- Holds one upright battery on the outside of a drone's landing gear. The user swaps packs several times a day.
- Datum: middle of the holder's mounting plane, level with the underside of the pack's shelf.
- Pack: 65 wide × 76 deep × 190 mm high, 1.9 kg, with finger grips in its outer 22 mm. It stands on 5 mm foam on the shelf and leans on 5 mm foam behind. 3 mm foam strips steady its sides.
- Shelf: a separate channel, 70.4 mm wide, 1.5 mm thick, with M3 threads in both sides, 9 mm below the datum, 13 and 49 mm out.
- Upper rail: M3 threads 21 mm to either side, at heights of 155 and 174 mm.
- Lower rail: 3 mm behind the plane at 26.5 mm; rubber buttons bear on it.
- A 25 mm strap loops round pack, shelf and holder.
- Other fittings begin 47 mm to one side.
- Landing doubles the pack's weight to 37 N.
- Spray and rinse water. 400 a year.

Doubled at landing, the pack's 37 N acts about 45 mm out from the mounting plane: 1.7 N m. Between the upper screws and the lower buttons that is only some 12 N, so thin sheet will do. I cut 1.5 mm 5052-H32 by laser and bend up both sides, with an inner radius equal to the thickness.

The inside is 70.4 mm wide. That leaves 2.7 mm beside the pack, so the 3 mm strips are squeezed by 0.3 mm and it cannot rattle. The sides are 58 mm deep, and the outer 24 mm of the pack stay free for the fingers.

Both sides run 16 mm below the datum to take the shelf's screws. The back has a 30 mm notch there, through which the strap passes under the shelf.

Two windows of 64 × 32 mm in each side save about 30 g, and leave metal beside them for the foam strips. Four 3.4 mm holes in the back meet the upper rail's threads.

CAD program (OpenSCAD, mm):

```openscad
// Battery holder. Its back lies in XY with Y up; its sides stand out along +Z, and reach down past the shelf.

$fn = 96;

CLEAR_3 = 3.4;
ROD_D = 12;
UPPER_RAIL_Z = 288;
RAIL_CLAMP = [ROD_D, 26, 9, 8, 19, 3];
PACK = [65, 76, 190];
PACK_Z = 130;
PAD_T = 5;
HOLDER_T = 1.5;
HOLDER_R = 1.5;
HOLDER_PLAY = 2.7;
HOLDER_CLAMP_X = 21;
HOLDER_SIDE = 58;
HOLDER_WINDOW = [32, 64];
SHELF_LEG = 16;
SHELF_SCREWS = [for (z = [13, 49]) [-9, z]];
STRAP_W = 25;
eps = 0.01;

function both(half) = [-half, half];

HOLDER_HALF = PACK[0] / 2 + HOLDER_PLAY + HOLDER_T;
PACK_SEAT = HOLDER_T + PAD_T;  // the pack stands and leans on foam
HOLDER_H = PACK_SEAT + PACK[2];
HOLDER_NOTCH = STRAP_W + 5;
HOLDER_Z = PACK_Z - PACK_SEAT;
HOLDER_HOLES = [for (x = both(HOLDER_CLAMP_X), y = both(RAIL_CLAMP[4] / 2)) [x, UPPER_RAIL_Z - HOLDER_Z + y]];
HOLDER_WINDOWS = [for (k = [1, 3]) [HOLDER_H * k / 4, HOLDER_SIDE / 2 + 4]];

// A rectangle from bottom to top, with its two lower corners rounded.
module tub(half, bottom, top, r) {
    hull() {
        for (x = both(half - r))
            translate([x, bottom + r]) circle(r);
        translate([-half, bottom + r]) square([2 * half, top - bottom - r]);
    }
}

// The bent strip: the back and both sides.
module section() {
    difference() {
        tub(HOLDER_HALF, 0, HOLDER_SIDE, HOLDER_R + HOLDER_T);
        tub(HOLDER_HALF - HOLDER_T, HOLDER_T, HOLDER_SIDE + eps, HOLDER_R);
    }
}

module side_openings() {
    for (p = HOLDER_WINDOWS)
        translate(p)
            offset(r = 5)
                square([HOLDER_WINDOW[1] - 10, HOLDER_WINDOW[0] - 10], center = true);
    for (p = SHELF_SCREWS)
        translate(p) circle(d = CLEAR_3);
}

module holder() {
    difference() {
        translate([0, HOLDER_H, 0])
            rotate([90, 0, 0])
                linear_extrude(HOLDER_H + SHELF_LEG) section();

        // for the strap
        translate([-HOLDER_NOTCH / 2, -SHELF_LEG - eps, -eps])
            cube([HOLDER_NOTCH, SHELF_LEG + eps, HOLDER_T + 2 * eps]);

        rotate([90, 0, 90])
            linear_extrude(2 * HOLDER_HALF + 2 * eps, center = true) side_openings();

        for (p = HOLDER_HOLES)
            translate([p[0], p[1], -eps])
                cylinder(d = CLEAR_3, h = HOLDER_T + 2 * eps);
    }
}

holder();
```
